Our pipette's two lower stops sit in one cartridge, which service screws up or down to calibrate. Design its body. Zero is the first stop at mid setting.

- **Frame:** bore 12.5 mm up to 11.25 mm below zero, thread M12 x 0.5 from there to 3.75 mm below, then a bore of 11.3 to 11.5 mm. The cartridge enters from below. The neck's end is 16.25 mm below zero.
- **Plug:** spigot 9.53 mm, from zero to 5 mm above, then an 11.1 mm head, whose notches take the key that turns the cartridge.
- **Seat:** ring 9.35 x 2 mm, its top at zero. It moves down 3 mm, then must stop dead.
- **Spring under the seat:** 8.4 mm outside, 9.5 mm long as fitted, 10.6 N.
- **Drive rod:** its 6 mm washer passes through.
- **O-ring:** 10 x 1.5 mm, in the 12.5 mm bore, holds the setting by friction.

Adjustment is one turn either way. The thumb's 40 N can reach the solid stop. Steam, 121 °C. 4,000 a year.

Everything that defines the two stops goes inside one tube, so turning it shifts both together and leaves the spring's preload alone.

The bore has three diameters. At 9.5 mm it guides the seat and grips the plug with 0.03 mm of press. The step to 8.7 mm, 10 mm from the top, is the solid stop: 5 mm of plug, 2 mm of seat and 3 mm of travel. A floor 3.5 mm thick carries the spring, and its 6.8 mm hole passes the washer.

Outside, the upper part is 11.1 mm, slim enough to go up through the thread. Between 5.25 and 6.25 mm of thread stays engaged over the adjustment.

The O-ring's groove is 10 mm in diameter and squeezes the cord to 1.25 mm, or 17%. It lies beside the floor, where 1.6 mm of wall remains. Beside the spring it would leave 0.65 mm.

The tube is turned in stainless 303, with thread, groove and stop faces cut in one chucking so that they run true. Tumbling takes off the burrs.

The part in FreeCAD (millimetres):

```python
"""Calibration sleeve. X runs up from its lower end, 15 mm below the brief's zero."""

import FreeCAD as App
import Part
from FreeCAD import Vector

BLOW_OUT = 3
LEAD = 0.5
SLEEVE_THREAD = (12, LEAD)
SLEEVE_L, SLEEVE_D, SLEEVE_FLOOR, SLEEVE_BORES = 20, 11.1, 3.5, (6.8, 8.7, 9.5)
RING_GROOVE = (0.9, 2.9, 10)
FINE_END = 9.5
SEAT_T = 2
PLUG_L = 5
SECOND_STOP = SLEEVE_L - PLUG_L - SEAT_T - BLOW_OUT


def turned(*outline):
    """Revolves an outline of (x, radius) about the X axis."""
    points = [Vector(x, radius, 0) for x, radius in outline]
    section = Part.Face(Part.makePolygon(points + points[:1]))
    return section.revolve(Vector(0, 0, 0), Vector(1, 0, 0), 360)


r, (start, end, root), (way, well, seat) = SLEEVE_THREAD[0] / 2, RING_GROOVE, (d / 2 for d in SLEEVE_BORES)
# the step in its bore is the second stop; an O-ring in its groove keeps the calibration
sleeve = turned((0, way), (0, r), (FINE_END, r), (FINE_END + 0.45, SLEEVE_D / 2), (SLEEVE_L, SLEEVE_D / 2), (SLEEVE_L, seat), (SECOND_STOP, seat), (SECOND_STOP, well),
                (SLEEVE_FLOOR, well), (SLEEVE_FLOOR, way))
sleeve = sleeve.cut(turned((start, root / 2), (start, r), (end, r), (end, root / 2)))

result = sleeve
Part.show(result)
```
